A tube across the bottom of a storage carousel makes its two chain sprockets turn together. This part joins the tube's end to a sprocket.

- **Tube:** 60 mm outside diameter, 8 mm wall, steel.
- **Sprocket:** the hub's end is turned to 129.88 mm, and its face has six M12 threads, 24 mm deep, on a circle of 100 mm.
- **Torque:** up to 1,290 N m in steady running, and at most 4,180 N m when the brake stops the loop, in both directions. Bearings elsewhere take the chain's pull.
- **Alignment:** tube and sprocket must run true to each other without setting up.
- **Room:** shelf carriers pass 27 mm from the hub's face, on the tube's side. Other moving parts pass 82 mm from the shaft's axis.
- **Assembly:** the tube goes in between sprockets that already stand in place, each of which can be drawn back by 4 mm.

The yearly need is 600.

A disc welded to the tube and bolted to the hub carries the torque. Six M12 bolts at 50 mm radius share it at 4,180 / 0.05 / 6 = 13.9 kN each, about 165 MPa on the thread's stress area even if friction did nothing. Bolts of class 8.8, tightened to about 40 kN each, hold 6 × 40 × 0.15 × 0.05 = 1.8 kN m by friction, which covers steady running. A harder brake stop can shift the joint within the 0.5 mm of play in its holes, and shifting to and fro works bolts loose, so they must be fitted with thread lock.

Centring comes from a recess of 130 mm that fits over the hub with 0.12 mm of play. It is only 3 mm deep, because the sprocket draws back by just 4 mm to let the tube in. The disc's diameter of 142 mm leaves a rim of 6 mm round the recess, and 11 mm to whatever passes outside.

The thickness is 15 mm, 12 of it under the bolt heads. With heads of 7.5 mm the joint stands 19.5 mm off the hub's face, so carriers clear it by 7.5 mm.

The ring is laser-cut from S355 with a bore of 60.3 mm and welded to the tube. Recess and 12.5 mm holes are machined only then, so welding distortion doesn't reach the fit.

CAD program (FreeCAD, mm):

```python
"""Shaft flange. z = 0 is the face under the bolt heads, on the tube's side; the hub's face meets the recess at z = 12."""

import math

import FreeCAD as App
import Part
from FreeCAD import Vector

SHAFT_D = 60
SHAFT_FLANGE = 142
SHAFT_FLANGE_T = 15
SHAFT_CIRCLE = 100
SHAFT_HOLE = 12.5
SPIGOT_D = 130
SPIGOT_L = 3

flange = Part.makeCylinder(SHAFT_FLANGE / 2, SHAFT_FLANGE_T)
flange = flange.cut(Part.makeCylinder((SHAFT_D + 0.3) / 2, SHAFT_FLANGE_T + 2, Vector(0, 0, -1)))
flange = flange.cut(Part.makeCylinder(SPIGOT_D / 2, SPIGOT_L + 1, Vector(0, 0, SHAFT_FLANGE_T - SPIGOT_L)))
for i in range(6):
    a = math.radians(30 + 60 * i)
    p = Vector(SHAFT_CIRCLE / 2 * math.cos(a), SHAFT_CIRCLE / 2 * math.sin(a), -1)
    flange = flange.cut(Part.makeCylinder(SHAFT_HOLE / 2, SHAFT_FLANGE_T + 2, p))

result = flange
Part.show(result)
```
